What we need is a propeller for a quadcopter that turns anticlockwise seen from above, 6,000 a year.

It sits on a flat motor seat 12 mm across, which has shallow radial grooves for grip. An M5 stud rises from the seat, threaded from 5.5 to 14.5 mm above it. A locknut 5.5 mm high with an 11.8 mm flange clamps the hub, and its thread must be fully engaged. The next motor's axis is 268 mm away, with an equal propeller at the same height. An antenna passes 9 mm below the seat's level under the outer part of the disc, so nothing may reach down there.

Each propeller must lift 12.4 N in hover at about 7,900 rpm and 35 N in bursts, at up to 14,000 rpm and 0.64 N m. Outdoor use, with grass strikes.

The neighbour's axis limits the diameter: 254 mm leaves 14 mm between the tips. Three blades with about 127 mm of pitch over the outer half give the lift. At 14,000 rpm the tips run at 186 m/s, still well below the speed of sound.

Glass-filled nylon, PA6-GF30, is stiff enough to hold the pitch and tough enough for grass, and it moulds in one shot. The blades thin from about 3 mm at the hub to 1.2 mm at the tip. Their edges end in a 0.6 mm land, which the mould can fill.

The hub is 7.5 mm high, so the nut engages fully with 1.5 mm of stud to spare. Six pockets from below bring its thick ring down to walls of about 2 mm, against sink marks, and its sides have 1.5° of draft.

Each blade weighs about 4.7 g and pulls with roughly 540 N at top speed, while 12 N of lift bends it. In a sharp corner at the hub, glass-filled nylon would crack first and could throw the blade. So each root has a fillet of 1 mm below the blade, the side that lift stretches, and 0.4 mm above it, where 0.5 mm would reach the hub's top edge. Beside the hub the blade's edges are trimmed by up to 0.6 mm, so that the fillets run out on them. The short upright corners where these edges meet the hub stay sharp, and are the weak spot that is left. The root needs a spin test, with an eye on those corners.

The part in build123d (millimetres):

```python
"""Propeller CCW."""

import math
from build123d import *

PROP_D, BLADES, HUB_D, HUB_H, HUB_BORE, HUB_DRAFT = 254, 3, 19.5, 7.5, 5.1, 1.5
HUB_POCKETS, HUB_POCKET_D, HUB_POCKET_R, HUB_POCKET_H = 6, 3.6, 6, 5.3
EDGE_LAND = 0.6
ROOT_BELOW, ROOT_ABOVE = 1, 0.4  # fillets between blade and hub; the hub's top edge is close above
BLADE = [(7, 5.6, -5.6, 4.8, 1.8, 3.2), (18, 10, -9, 6.7, 0.9, 3.1), (29, 11.6, -11, 7.7, 0.5, 2.9),
         (40, 11.4, -11.8, 7.9, 0.5, 2.6), (51, 10.6, -11.6, 7.6, 0.5, 2.3), (62, 9.6, -10.8, 7.1, 0.8, 2.1),
         (73, 8.7, -9.8, 6.5, 1.3, 1.9), (84, 7.8, -8.7, 5.9, 1.8, 1.7), (95, 6.9, -7.7, 5.4, 2.2, 1.5),
         (106, 6, -6.6, 4.9, 2.5, 1.4), (117, 5.2, -5.6, 4.6, 2.7, 1.3), (128, 4.4, -4.6, 4.3, 2.9, 1.2)]
AEROFOIL = [(0, 0), (0.08, 0.55), (0.3, 1), (0.55, 0.86), (0.8, 0.45), (1, 0)]  # part of the chord, part of the thickness
UP = (Align.CENTER, Align.CENTER, Align.MIN)


def rounded(corners):
    """A polygon of (x, y, corner radius)."""
    if sum(a[0] * b[1] - a[1] * b[0] for a, b in zip(corners, corners[1:] + corners[:1])) < 0:
        corners = corners[::-1]
    points, bends = [Vector(x, y) for x, y, _ in corners], []
    for k, (p, (_, _, radius)) in enumerate(zip(points, corners)):
        back, on = (points[k - 1] - p).normalized(), (points[(k + 1) % len(points)] - p).normalized()
        leg = radius / math.tan(math.acos(max(-1, back.dot(on))) / 2)
        bends.append((p + back * leg, p + on * leg, -back))
    edges = []
    for k, (start, end, way) in enumerate(bends):
        if (start - bends[k - 1][1]).length > 1e-6:
            assert (start - bends[k - 1][1]).dot(way) > 0, f"no room for the radius at {corners[k]}"
            edges.append(Edge.make_line(bends[k - 1][1], start))
        if (end - start).length > 1e-6:
            edges.append(Edge.make_tangent_arc(start, way, end))
    return Face(Wire(edges))


def lathe_section(points):
    """A half section of (radius, z), to be revolved about z."""
    with BuildSketch(Plane.XZ) as sketch:
        add(rounded([(r, z, 0) for r, z in points]))
    return sketch.sketch


def blade_sides(radius, lead, trail, lead_z, trail_z, thick):
    """The points of the back and of the face, from the leading edge on; both edges end square to the chord."""
    nose, chord = Vector(radius, lead, lead_z), Vector(0, trail - lead, trail_z - lead_z)
    land = Vector(0, chord.Z, -chord.Y).normalized() * EDGE_LAND / 2
    return [[nose + chord * c + (land + Vector(0, 0, share * t * (thick - EDGE_LAND))) * sign for c, t in AEROFOIL] for sign, share in ((1, 0.9), (-1, 0.1))]


def blade_section(*row):
    (back, face), steps = blade_sides(*row), [c for c, _ in AEROFOIL]
    return Wire([Edge.make_spline(back, parameters=steps), Edge.make_line(back[-1], face[-1]),
                 Edge.make_spline(face, parameters=steps), Edge.make_line(face[0], back[0])])


hand = 1

tip, lean = PROP_D / 2, HUB_H / 2 * math.tan(math.radians(HUB_DRAFT))
core = HUB_D / 2 - lean - 0.01  # just inside the hub's drafted side
with BuildPart() as blade:
    add(Solid.make_loft([blade_section(*row) for row in BLADE]))
    Cylinder(core, HUB_H, rotation=(0, 0, 180), align=UP)  # a piece of the hub, for the fillets to stand on
    with BuildSketch(Plane.XY.offset(-HUB_H)):  # the raked tip, and the edges trimmed at the root
        with BuildLine():
            Polyline((tip - 9, 6), (tip - 9, 15), (24, 15), (4, 3.2), (4, -3.2), (25, -15), (tip - 1.2, -15), (tip - 0.2, -5))
            ThreePointArc((tip - 0.2, -5), (tip - 2.4, 2), (tip - 9, 6))
        make_face()
    extrude(amount=3 * HUB_H, mode=Mode.INTERSECT)
    for place, radius in ((1, ROOT_BELOW), (2, ROOT_ABOVE)):  # the blade's two edges lie between the core's lower and upper rims
        around = blade.edges().filter_by(lambda e: abs(math.hypot((e @ 0.5).X, (e @ 0.5).Y) - core) < 0.01 and abs((e @ 0.5).Y) < 3)
        fillet(around.sort_by(Axis.Z)[place], radius)
with BuildPart() as propeller:
    revolve(lathe_section([(0, 0), (HUB_D / 2 - lean, 0), (HUB_D / 2, HUB_H / 2), (HUB_D / 2 - lean, HUB_H), (0, HUB_H)]), Axis.Z)
    with PolarLocations(0, BLADES):
        add(blade.part)
    with PolarLocations(HUB_POCKET_R, HUB_POCKETS, 180 / HUB_POCKETS):
        Cone(HUB_POCKET_D / 2, HUB_POCKET_D / 2 - 0.15, HUB_POCKET_H, align=UP, mode=Mode.SUBTRACT)
    Hole(HUB_BORE / 2)
    if hand < 0:
        mirror(about=Plane.XZ, mode=Mode.REPLACE)

result = propeller.part
```
